- Fixed axle for a pair of track wheels on a small field robot, one wheel on each side of a support.
- Datum: the middle plane of the support. The support has 20 mm holes. It is either one plate reaching 6 mm each side, or two 4 mm bars between 6 and 10 mm each side.
- Each wheel has two ball bearings, bore 20 mm, at 11 to 23 mm and 35 to 47 mm from the datum. Loose rings fill the gaps.
- A cap with a central 9 mm hole closes each end at 47 mm. The two caps must clamp all the inner rings and the support as one stack.
- Load: up to 2 kN radially from each wheel, centred 32 mm from the datum.
- Wet soil and dust.
- 20 a year.

The axle stands still, so it only has to resist bending and clamp its stack. Each wheel pulls 2 kN at 32 mm, which is 26 mm outside the plate's face: 52 N m. On a 20 mm diameter that is 52,000 / 785 = 66 MPa, modest for C45.

It is a plain bar, 19.98 mm across when plated, so bearings and rings slide on by hand. There are no shoulders, because the rings set every position. That makes it the same from either end.

The stack is 94 mm long and the axle 92.4 mm. Each end stops 0.8 mm short, so the caps always press on the rings and never on the axle. An M8 thread in each end takes the cap's screw. Its hole is 22 mm deep and ends 24 mm from the middle, well outside the highly bent section at the support. The ends have 0.5 mm chamfers to lead the bearings on. Zinc plating keeps rust off. At 8 µm thick it adds 0.016 mm to the diameter, so the bar is turned to 19.96 mm before plating.

The model, in OpenSCAD:

```openscad
// Axle.

$fn = 96;

LEAD_IN = 0.5;
WHEEL_OUT = 11;
AXLE_D = 20;
AXLE_PLAY = 0.02;
END_SCREW = 8;
END_TAP = 18;
BIG_BEARING = [20, 42, 12, 27];  // 6004-2RS, sealed and greased: bore, outside, width, inner ring
END_GAP = 0.8;  // axles end short of their stack, so that the caps always clamp it

SEAT_W = BIG_BEARING[2];
AXLE_HALF = WHEEL_OUT + 3 * SEAT_W - END_GAP;
SHAFT_R = (AXLE_D - AXLE_PLAY) / 2;
AXLE = [
    [0, -AXLE_HALF],
    [SHAFT_R - LEAD_IN, -AXLE_HALF],
    [SHAFT_R, LEAD_IN - AXLE_HALF],
    [SHAFT_R, AXLE_HALF - LEAD_IN],
    [SHAFT_R - LEAD_IN, AXLE_HALF],
    [0, AXLE_HALF]
];
END_DRILL = END_TAP + 4;
eps = 0.01;

difference() {
    rotate_extrude() polygon(AXLE);
    for (turn = [0, 180])
        rotate([turn, 0, 0])
            translate([0, 0, AXLE_HALF - END_DRILL])
                cylinder(d = END_SCREW, h = END_DRILL + eps);
}
```
